The lower end of an 80 mm air cylinder has to close the barrel, guide the rod, let air in and out, and brake the piston softly.

Datum: the face on which the barrel seats; up is into the barrel.
- Barrel: 80 mm bore, 86 mm outside, sealed by an O-ring 76 x 2.
- The piston stops at +11 mm. Its 36 mm spear reaches -4 mm and enters a lip seal 36 x 44 x 5.
- Rod 25 mm, with a bush 25 x 28 x 20 and a seal with wiper, 33 mm outside.
- Four M8 tie rods, clear of the barrel, screw into the cap and run on below it.
- Underneath: a 12.7 mm plate with a 45 mm hole, then a 44 mm register, 13 mm deep, that centres the cylinder.
- Air port G3/8. An M8 x 1 needle throttles the braking air.
- 8 bar; tie rods tightened to 6.25 kN each.
- 800 a year.

At 800 a year a die-casting tool does not pay, so the cap is turned and milled from square bar in 6061-T6. The bush seat and the barrel spigot are cut in one chucking, which keeps the rod true to the bore.

The block is 94 mm square and 28 mm thick. The tie rods sit on a 73 mm square, which puts their holes 4.4 mm outside the barrel. Each has 16 mm of thread, two diameters, since aluminium holds the preload.

The spigot is 79.9 mm and 9 mm high. Its O-ring groove leaves 1.6 mm for the 2 mm cord, a squeeze of 20%.

A 37 mm gallery takes the spear. The port reaches it by a straight 8 mm drilling. Once the spear has closed the lip seal, air can leave only through a 2.5 mm hole and past the needle.

Below, a 43.9 mm nose holds bush, seal and wiper. It ends 51 mm under the datum, so it enters the register by 10.3 mm.

CAD program (OpenSCAD, mm):

```openscad
// Rod cap.

$fn = 96;
eps = 0.01;

REGISTER_D = 44;
CYLINDER_D = 80;
CAP_W = 94;
CAP_T = 28;
CAP_R = 3;
TIE_PITCH = 73;
CAP_SPIGOT_D = CYLINDER_D - 0.1;
CAP_SPIGOT_H = 9;
DISH_D = 70;
DISH = 1.5;
CAP_GROOVE = [76.8, 3, 5.65];  // root diameter, from, to: O-ring 76 x 2
GALLERY_D = 37;
GALLERY = 20;
CUSHION_GROOVE = [44, -0.5, 5.5];
BUSH_D = 28;
BUSH_L = 20;
NOSE_D = REGISTER_D - 0.1;
NOSE_END = 51;
ROD_HOLE = 25.6;
SEAL_GROOVE = [33, -48, -42];
WIPER_D = 29;
G38 = 16.66;
PORT_Y = -8;
PORT_Z = CAP_T / 2;
PORT_THREAD = 12.5;
PORT_DRILL = [15, 15];
PORT_PASSAGE = [8, 36];
NEEDLE_Y = 16;
NEEDLE_Z = 8;
BLEED_X = 24.5;
BLEED_D = 2.5;
NEEDLE_THREAD = 10.5;
NEEDLE_DRILL = [7, 12.5];  // diameter, depth
NEEDLE_BORE = [6, 26];
NEEDLE_PASSAGE = [4, 42];
NEEDLE_LEAD = 0.85;
CLIP_GROOVE = [8.4, -1.7, -0.8];
TIE_TAPPED = 16;
FRONT = [90, 0, 90];
TIES = [for (p = [[1, 1], [-1, 1], [-1, -1], [1, -1]]) p * TIE_PITCH / 2];

CAP_OUTLINE = [
    [CAP_SPIGOT_D / 2, -eps],
    [CAP_SPIGOT_D / 2, CAP_SPIGOT_H - 1.5],
    [CAP_SPIGOT_D / 2 - 0.6, CAP_SPIGOT_H]
];
CAP_INSIDE = [
    [DISH_D / 2, CAP_SPIGOT_H + eps],
    [DISH_D / 2, CAP_SPIGOT_H - DISH],
    [GALLERY_D / 2, CAP_SPIGOT_H - DISH],
    [GALLERY_D / 2, -GALLERY]
];
NOSE_OUTLINE = [
    [NOSE_D / 2 - 1, -NOSE_END],
    [NOSE_D / 2, 1 - NOSE_END],
    [NOSE_D / 2, -CAP_T + eps]
];
NOSE_INSIDE = [
    [BUSH_D / 2 + 0.4, -GALLERY + eps],
    [BUSH_D / 2 + 0.4, -GALLERY],
    [BUSH_D / 2, -GALLERY - 1],
    [BUSH_D / 2, -GALLERY - BUSH_L],
    [ROD_HOLE / 2, -GALLERY - BUSH_L],
    [ROD_HOLE / 2, -NOSE_END - eps]
];

// A solid of revolution about z, less outside grooves (root diameter, from, to).
module turned(outline, grooves = []) {
    rotate_extrude($fn = 192)
        difference() {
            polygon(concat(
                [[0, outline[0][1]]],
                outline,
                [[0, outline[len(outline) - 1][1]]]
            ));
            for (g = grooves)
                translate([g[0] / 2, g[1]])
                    square([20, g[2] - g[1]]);
        }
}

module disc(d, low, high) {
    translate([0, 0, low])
        cylinder(d = d, h = high - low);
}

// Stepped hole (diameter, depth) down from the origin.
module drilled(steps) {
    for (s = steps)
        disc(s[0], -s[1], eps);
}

// Spigot up: port, cushion seal groove and the needle's bypass.
module end_cap() {
    difference() {
        union() {
            translate([0, 0, -CAP_T])
                linear_extrude(CAP_T)
                    offset(r = CAP_R)
                        square(CAP_W - 2 * CAP_R, center = true);
            turned(CAP_OUTLINE, [CAP_GROOVE]);
        }
        turned(CAP_INSIDE);
        disc(CUSHION_GROOVE[0], CUSHION_GROOVE[1], CUSHION_GROOVE[2]);

        translate([CAP_W / 2, PORT_Y, -PORT_Z])
            rotate(FRONT)
                drilled([[G38, PORT_THREAD], PORT_DRILL, PORT_PASSAGE]);

        translate([CAP_W / 2, NEEDLE_Y, -NEEDLE_Z])
            rotate(FRONT) {
                drilled([[8, NEEDLE_THREAD], NEEDLE_BORE, NEEDLE_PASSAGE]);
                // drill with its conical lead-in to the bore
                hull()
                    drilled([NEEDLE_DRILL, [NEEDLE_BORE[0], NEEDLE_DRILL[1] + NEEDLE_LEAD]]);
                disc(CLIP_GROOVE[0], CLIP_GROOVE[1], CLIP_GROOVE[2]);
            }

        translate([BLEED_X, NEEDLE_Y, CAP_SPIGOT_H])
            drilled([[BLEED_D, CAP_SPIGOT_H + NEEDLE_Z]]);
    }
}

difference() {
    union() {
        end_cap();
        turned(NOSE_OUTLINE);
    }
    turned(NOSE_INSIDE);
    disc(SEAL_GROOVE[0], SEAL_GROOVE[1], SEAL_GROOVE[2]);
    disc(WIPER_D, -NOSE_END - eps, SEAL_GROOVE[1] + eps);
    for (p = TIES)
        translate(p)
            drilled([[8.5, CAP_T - TIE_TAPPED], [8, CAP_T + eps]]);
}
```
